In a robot's scrubbing head, this shaft joins a gearmotor to a small bowl brush. With the motor's face as datum, the motor's 8 mm shaft ends at 22 mm and has a flat 1 mm deep from 10 mm on, an 8 × 16 × 5 mm ball bearing sits from 30.5 to 35.5 mm and an 8 mm lip seal from 37 to 41 mm, and the brush, with an 8 mm long M4 stud, seats at 102 mm; the housing's bore is 18 mm up to 29 mm and then 14 mm. The motor turns at 500 rpm and gives 1.2 N·m at most, the brush's tip at 132 mm may be pushed with 100 N along or across the axis, the thrust must go into the bearing and not into the motor's shaft, and the outer end works in water and disinfectant; 100 a year.

Disinfectant decides the material: 316 stainless, turned from one bar. The motor end is a 16 mm sleeve, which turns in the 18 mm bore with 1 mm of air. Its hole is reamed to 8 mm and 16 mm deep, so the motor's shaft doesn't touch bottom. An M4 set screw bears on the flat: 1.2 N·m at 3 mm is 400 N.

A 9.6 mm shoulder stands behind the bearing, and a circlip groove lies in front of it. Thrust from the brush passes through the circlip into the bearing's inner ring. The seat is ground to 8.004 mm and runs on under the seal's lip, so both get the same fine surface.

The groove is the weak place. Its root is 7.6 mm, and 100 N at 96.5 mm gives 9.65 N·m on 43 mm³, or 224 N/mm². Annealed 316 could yield there, so the bar must be cold drawn. Even that isn't enough: at 500 rpm the stress reverses 30,000 times an hour, and cold drawn 316 stands about 280 N/mm² of this when smooth and half of it, 140 N/mm², with a sharp groove. The shaft can break by fatigue under the full sideways push. To leave out the groove wouldn't surely cure it: the plain 8 mm still gets 192 N/mm², and the shoulder's corner and the edge of the pressed-on ring are notches too.

No 8 mm shaft of 316 surely stands this push, and the brief's bearing and seal take no thicker one, so the choice is the lead engineer's. The cure is a shaft 12 mm thick from the bearing to the brush, with a groove root of 11.5 mm: 9.65 N·m on 149 mm³ is 65 N/mm². The brief must then change with it, to a 12 × 21 × 5 mm bearing, a circlip and a lip seal for 12 mm, a 14 mm shoulder, and a wider housing whose 14 mm bore is opened to 18 mm. A wider barrel would cover the housing's four M3 screws, which stand on a 28 mm circle, so the housing must be 38 mm wide right to its front end at 41 mm, with 45 mm long screws put in from there. Otherwise the sideways push must be held well below 62 N, at which the groove reaches its 140 N/mm². Until this is settled, the model keeps the 8 mm that the brief's parts need, and the shaft shouldn't be made. The outer end is tapped M4, 10 mm deep.

The part in CadQuery (millimetres):

```python
"""Lance. z = 0 is the sleeve's open end, 8 mm in front of the motor's face, and z points to the brush.
BODY_END, LANCE_START and LANCE_END are measured from the robot's tool flange, with the motor's face at 170."""

import cadquery as cq

BODY_END = 175
BRUSH_SHAFT = 8
LANCE_START = 178
LANCE_END = 272
COUPLING = (16, 20)
NOSE_L = 36
STEM_D = 8
NOSE_BEARING = (16, 5)
NOSE_SEAL_W = 4
CIRCLIP = (7.6, 11, 0.8)
X = cq.Vector(1, 0, 0)
Z = cq.Vector(0, 0, 1)
PITCH = {3: 0.5, 4: 0.7, 6: 1, 8: 1.25, 12: 1}


def turned(profile, plane="XZ"):
    """Revolves a profile of (radius, height) corners about the plane's y axis."""
    return cq.Workplane(plane).polyline(profile).close().revolve(360, (0, 0, 0), (0, 1, 0))


def groove(root, z0, z1):
    return cq.Workplane("XY", origin=(0, 0, z0)).circle(root / 2 + 4).circle(root / 2).extrude(z1 - z0)


def drilled(at, along, mouth, r, depth):
    """The tool for a hole from at, running along a direction in the XZ plane, with a drill point at its end."""
    normal = cq.Vector(0, -1, 0)
    plane = cq.Plane(origin=at, xDir=along.cross(normal), normal=normal)
    return turned([(0, -0.2), *mouth, (r, depth), (0, depth + 0.6 * r)], plane)


def threaded(at, along, size, tap_depth, depth):
    r = (size - PITCH[size]) / 2
    return drilled(at, along, [(size / 2, -0.2), (size / 2, tap_depth), (r, tap_depth)], r, depth)


def tapped(at, along, size, depth):
    """A blind thread; the tap drill goes three pitches deeper."""
    return threaded(at, along, size, depth, depth + 3 * PITCH[size])


def tapped_through(at, along, size, wall):
    return threaded(at, along, size, wall + 2 * PITCH[size], wall + 3.5 * PITCH[size])


def reamed(at, along, d, depth):
    return drilled(at, along, [(d / 2, -0.2)], d / 2, depth)


NOSE_SEAT = NOSE_L - NOSE_SEAL_W - 1.5 - NOSE_BEARING[1]
STEM_SEAT, STEM_FIT = (BODY_END + NOSE_SEAT - LANCE_START, BODY_END + NOSE_L + 1 - LANCE_START), 0.004  # k5 for the 688 bearing, and on under the lip seal
LANCE_GROOVE = (CIRCLIP[0], STEM_SEAT[0] + NOSE_BEARING[1], STEM_SEAT[0] + NOSE_BEARING[1] + CIRCLIP[2] + 0.1)


def lance_profile(stock=0):
    """Coupling, bearing seat and stem; stock is left on the seat for grinding."""
    r, seat, stem, length = COUPLING[0] / 2, (STEM_D + STEM_FIT) / 2 + stock, STEM_D / 2 - 0.05, LANCE_END - LANCE_START
    return [
        (0, 0),
        (r - 0.5, 0),
        (r, 0.5),
        (r, COUPLING[1]),
        (STEM_D / 2 + 0.8, COUPLING[1]),
        (STEM_D / 2 + 0.8, STEM_SEAT[0]),
        (seat, STEM_SEAT[0]),
        (seat, STEM_SEAT[1]),
        (stem, STEM_SEAT[1] + 0.5),
        (stem, length),
        (0, length),
    ]


SET_SCREW_Z = 8

lance = (
    turned(lance_profile())
    .cut(groove(*LANCE_GROOVE))
    .cut(reamed((0, 0, 0), Z, BRUSH_SHAFT, 16))
    .cut(tapped_through((COUPLING[0] / 2, 0, SET_SCREW_Z), -X, 4, 4.8))
    .cut(tapped((0, 0, LANCE_END - LANCE_START), -Z, 4, 10))
)

result = lance
```
